A 10 t transfer cart has two main beams whose facing webs stand 900 mm apart. This beam ties them together and carries the edges of the deck hatches on its top face, which is level with the main beams' tops. The worst load is 98 kN on a foot 300 mm long, at mid-span. Measured from the middle of the span, hatch ribs 30 mm wide and 50 deep end on one or both sides of the beam at 0, ±125, ±250 and ±375 mm, leaving 110 mm between opposite ends. Battery gas must pass through the beam, by at least 100 cm², and the ribs must not block it. On one beam per cart two cable saddles are welded underneath, 135 mm either side of the middle. The shop needs 240 a year, for indoor use.

The beam must bend little, fit a 110 mm gap and let gas through. A square box section of 100 x 100 x 8 in S355 does this with a saw cut and drilling, and leaves 5 mm to the ribs on each side.

Taken as simply supported, the foot makes 98.1 x (900/4 − 300/8) = 18.4 kN m. On about 76 cm³ that is 242 MPa. The welded ends will lower it.

Six 50 mm holes go through both side walls at mid-height, where they cost little bending strength: beside the hole nearest the middle the stress is about 244 MPa. They stand at ±62.5, ±187.5 and ±312.5 mm, halfway between the ribs. Together they open 6 x 19.6 = 118 cm². The flat underside takes the saddles as it is.

The part in build123d (millimetres):

```python
"""Cross beam. The holes lie between the hatches' ribs, which leave them open for the battery's gas."""

from build123d import *

BEAM_IN = 450
CROSS, CROSS_WALL, VENT_D = 100, 8, 50
RIB_PITCH = 125
RIBS = 7
RIB_XS, VENT_XS = ([(k - (n - 1) / 2) * RIB_PITCH for k in range(n)] for n in (RIBS, RIBS - 1))

with BuildPart() as beam:
    with BuildSketch(Plane.YZ):
        RectangleRounded(CROSS, CROSS, 2 * CROSS_WALL)
        RectangleRounded(CROSS - 2 * CROSS_WALL, CROSS - 2 * CROSS_WALL, CROSS_WALL, mode=Mode.SUBTRACT)
    extrude(amount=BEAM_IN, both=True)
    with Locations(Plane.XZ):
        with Locations(*[(x, 0) for x in VENT_XS]):
            Hole(VENT_D / 2)

result = beam.part
```
